The steel front of a fan module, 62.6 by 86.5 mm with 3 mm corners, needs a coloured skin that stays put when wiped and handled for years indoors. From the centre of the lower edge it must leave free a grille centred at z 39 (58.8 mm across, with flats 54.4 by 51.2 apart), a 7.1 mm lamp bezel at x −16, z 7, a 6.6 mm screw ferrule at x −23.6, z 79, and the 4 mm legs of a handle at x −1.75 and 19.75, z 5.8, which are tightened against the steel after the skin is on. Yearly need: 30,000.

A skin that gets wiped should carry its colour out of reach, so this is a clear polycarbonate film, 0.25 mm thick, printed from behind and backed with adhesive. One stroke of a steel-rule die cuts it.

Its outline lies 0.3 mm inside the plate's all round, at 62 by 85.9 mm with 2.7 mm corners. Cut edge to edge with the plate, a film laid 0.3 mm off overhangs the steel by as much, where wiping and handling can catch and lift it; drawn in, it then ends flush with the steel at worst. Every opening is larger than what it surrounds, to allow for placing: 0.3 mm all round at the grille, 0.45 mm at the lamp and 0.7 mm at the ferrule. Lamp and ferrule share one hole size, 8 mm.

The handle's legs get 4.8 mm holes, 0.4 mm clear all round. The legs therefore seat on steel; film under them would creep and loosen the screws. The two holes stay separate, with no cut between them, so the film has no narrow slit that could lift.

CAD program (FreeCAD, mm):

```python
"""Overlay."""

import FreeCAD as App
import Part
from FreeCAD import Vector

WIDTH = 62.6
FAN_Z = 39
FACE_H, FACE_T, FACE_R, FILM_T = 86.5, 1.2, 3, 0.25
FILM_INSET = 0.3  # from the plate's edge, so that a film laid a little off doesn't overhang
WINDOW_W = 55
WINDOW_H = 51.8
WINDOW_D = 59.4
LAMP_AT = (-16, 7)
HANDLE_X = 9
HANDLE_Z = 5.8
HANDLE_SPAN = 21.5
HANDLE_AT = [(HANDLE_X + s * HANDLE_SPAN / 2, HANDLE_Z) for s in (-1, 1)]
FILM_HOLE, FILM_HANDLE_HOLE = 8, 4.8  # no knife cut between the handle's holes
SCREW_AT = (-23.6, 79)


def block(width, height, z):
    """A block as thick as the film, centred on x = 0 and the given z."""
    corner = Vector(-width / 2, -FACE_T - FILM_T, z - height / 2)
    return Part.makeBox(width, FILM_T, height, corner)


def disc(diameter, x, z):
    """A disc as thick as the film, centred on x and z."""
    return Part.makeCylinder(diameter / 2, FILM_T, Vector(x, -FACE_T, z), Vector(0, -1, 0))


def window():
    """The air opening: a circle with four flats."""
    flats = block(WINDOW_W, WINDOW_H, FAN_Z)
    return disc(WINDOW_D, 0, FAN_Z).common(flats)


film = block(WIDTH - 2 * FILM_INSET, FACE_H - 2 * FILM_INSET, FACE_H / 2)
corners = [e for e in film.Edges if abs(e.tangentAt(e.FirstParameter).y) > 0.99]
film = film.makeFillet(FACE_R - FILM_INSET, corners)

openings = [window()]
openings += [disc(FILM_HOLE, x, z) for x, z in (LAMP_AT, SCREW_AT)]
openings += [disc(FILM_HANDLE_HOLE, x, z) for x, z in HANDLE_AT]
for opening in openings:
    film = film.cut(opening)

result = film
Part.show(result)
```
